This panel closes one end of a radio-controlled carrier's body and holds what a standing operator uses. There are four 22 mm panel devices with 29 mm heads, one of them a stop button with a 40 mm mushroom; each reaches 45 mm behind the panel. A charging inlet has a 27.1 x 19.6 mm body and two M4 screws 40 mm apart. With y measured from the vehicle's centre and z from the floor's top, the floor ends at y = -503, where it turns down into a skirt round a 6 mm outside radius. The side walls' outer faces are 230 mm apart and their top is at z = 264. A gasketed deck covers the top out to y = -490. The tyres end at y = -593, and nothing may stand out beyond them while it drives. Hands brush its edges, and it lives in rain. We build 100 a year.

A standing operator looks down at the controls, so their face leans 32 degrees from upright. The panel is one strip of 2 mm S235, laser cut and folded three times. A 22 mm lip at the top gives the deck's gasket a seat. Below it come the 140 mm slope, an upright face at y = -570, and a run back in to the floor's end.

The devices sit in 22.3 mm holes, 68 mm down the slope. Their 54 mm pitch leaves 19.5 mm between the mushroom and the next head. The inlet is on the upright face at z = 86, with 5.4 mm holes for pressed-in M4 nuts. Their centres are only 6.25 mm from the edge of the inlet's cut-out, and such nuts want about 7. Left free, that edge would bulge into the inlet's 0.2 mm of play and the nuts would hold less. So a steel block of 27.4 x 19.9 mm, with 2 mm corners to clear the cut-out's 1.5 mm ones, fills the cut-out while both nuts are pressed in. The panel is 300 mm wide. Its side edges stand out beside the walls, so they are broken by 0.3 mm.

The part in build123d (millimetres):

```python
"""Control panel."""

from build123d import *

CLINCH_HOLE = 5.4
SHEET_T = 2
EDGE_BREAK = 0.3  # on the cut edges that a hand meets; those of the body are sanded to it when its welds are dressed
BOX_H = 264
END_W, END_LIP_Y = 300, 473
CONTROL_LINE = [(-END_LIP_Y, BOX_H), (-495, BOX_H), (-570, 146), (-570, 43), (-504.3, -8)]  # outside, in y and z
DEVICE_HOLE, DEVICE_PITCH, DEVICE_DOWN = 22.3, 54, 68  # the last from the slope's top edge
SOCKET_Z, SOCKET_CUT, SOCKET_SCREWS = 86, (27.5, 20), 40  # a steel block fills the cut-out while the nuts are pressed in beside it
DEVICE_X = [(k - 1.5) * DEVICE_PITCH for k in range(4)]


def rounded(corners):
    """A polygon; a third number rounds that corner."""
    with BuildSketch() as sketch:
        Polygon(*[c[:2] for c in corners], align=None)
        for x, y, radius in (c for c in corners if len(c) == 3 and c[2]):
            fillet(sketch.vertices().sort_by_distance((x, y, 0))[0], radius)
    return sketch.sketch


def beside(points, distance):
    """The line that runs at this distance to the left of the points."""
    ways = [(Vector(b) - Vector(a)).normalized() for a, b in zip(points, points[1:])]
    lefts = [Vector(-w.Y, w.X) for w in ways]
    moves = [(a + b) * (distance / (1 + a.dot(b))) for a, b in zip(lefts[:1] + lefts, lefts + lefts[-1:])]
    return [(x + m.X, y + m.Y) for (x, y), m in zip(points, moves)]


def bent_strip(points, t):
    """Section of a sheet that lies to the left of the points (t negative: to the right)."""
    turns = [(Vector(b) - Vector(a)).cross(Vector(c) - Vector(b)).Z * t > 0 for a, b, c in zip(points, points[1:], points[2:])]
    near = [0, *(abs(t) * (2 if outside else 1) for outside in turns), 0]
    far = [0, *(abs(t) * (1 if outside else 2) for outside in turns), 0]
    return rounded([(*p, r) for p, r in zip(points, near)] + [(*p, r) for p, r in zip(beside(points, t), far)][::-1])


SLOPE = (Vector(0, *CONTROL_LINE[2]) - Vector(0, *CONTROL_LINE[1])).normalized()
DEVICE_PLANE = Plane(Vector(0, *CONTROL_LINE[1]) + SLOPE * DEVICE_DOWN, x_dir=(1, 0, 0), z_dir=(0, SLOPE.Z, -SLOPE.Y))
SOCKET_PLANE = Plane((0, CONTROL_LINE[2][0], SOCKET_Z), x_dir=(1, 0, 0), z_dir=(0, -1, 0))


def control_panel_blank():
    with BuildPart() as panel:
        with BuildSketch(Plane.YZ):
            add(bent_strip(CONTROL_LINE, SHEET_T))
        extrude(amount=END_W / 2, both=True)
        with BuildSketch(DEVICE_PLANE):
            with Locations(*[(x, 0) for x in DEVICE_X]):
                Circle(DEVICE_HOLE / 2)
        with BuildSketch(SOCKET_PLANE):
            RectangleRounded(*SOCKET_CUT, 1.5)
            with GridLocations(SOCKET_SCREWS, 0, 2, 1):
                Circle(CLINCH_HOLE / 2)
        extrude(amount=-2 * SHEET_T, mode=Mode.SUBTRACT)
    return panel.part


def side_edges(panel):
    """The edges of an end panel that stand out beside the box."""
    levels = panel.edges().group_by(Axis.X)
    return levels[0] + levels[-1]


with BuildPart() as panel:
    add(control_panel_blank())
    chamfer(side_edges(panel), EDGE_BREAK)

result = panel.part
```
